- Job: stiffen the corner between a machine's box spine and the floor beam under its near end.
- Datum: x = 0 on the spine's outer face, y = 0 at the spine's end, z = 0 on top of the beam.
- The spine, a steel box with 10 mm walls and long edges rounded to 20 mm, runs toward +y. The beam, a box 100 wide, 120 high and 4 thick, runs along x and is centred on y = 0, so only half its width lies under the spine.
- Load: a levelling foot pushes the beam up with up to 4 kN at x = 405.
- Keep clear of a 30 mm rubber bumper on the spine at y = 28, z = 110, and of rail seats from y = 50 on.
- Indoors, dusty, within reach of feet and brooms.
- Three a year.

The beam is welded to the spine over only half its width, yet the foot bends it with 4 kN x 405 mm = 1.6 kN m. A plate standing in the corner backs up that weld, and moves the place where the beam works alone out by 60 mm. There the stress is 4000 x 345 / 58 000 = 24 N/mm².

It is laser-cut from 8 mm S235, which welds to both boxes, then tumbled so that no sharp edge is left, and painted with the frame. The legs are 60 mm along the beam and 75 mm up the spine, where the upper 55 mm meet the flat side above the rounded edge; the bumper's underside is at 95. The long edge slopes, since the outer corner would carry nothing. Both tips are cut blunt, 5 mm high and 8 mm wide, because a pointed tip burns away under the weld.

CAD program (FreeCAD, mm):

```python
"""Floor gusset. Here y = 0 is the middle of its thickness, which stands at y = 12 from the spine's end."""

import FreeCAD as App
import Part
from FreeCAD import Vector

GUSSET_T = 8
FLOOR_GUSSET = (60, 75)


def plate(corners, thickness):
    """An outline extruded to both sides of its plane."""
    points = [Vector(x, -thickness / 2, z) for x, z in corners]
    outline = Part.makePolygon(points + points[:1])
    return Part.Face(outline).extrude(Vector(0, thickness, 0))


def end_gusset(length, height):
    return plate([(0, 0), (length, 0), (length, 5), (8, height), (0, height)], GUSSET_T)


result = end_gusset(*FLOOR_GUSSET)
Part.show(result)
```
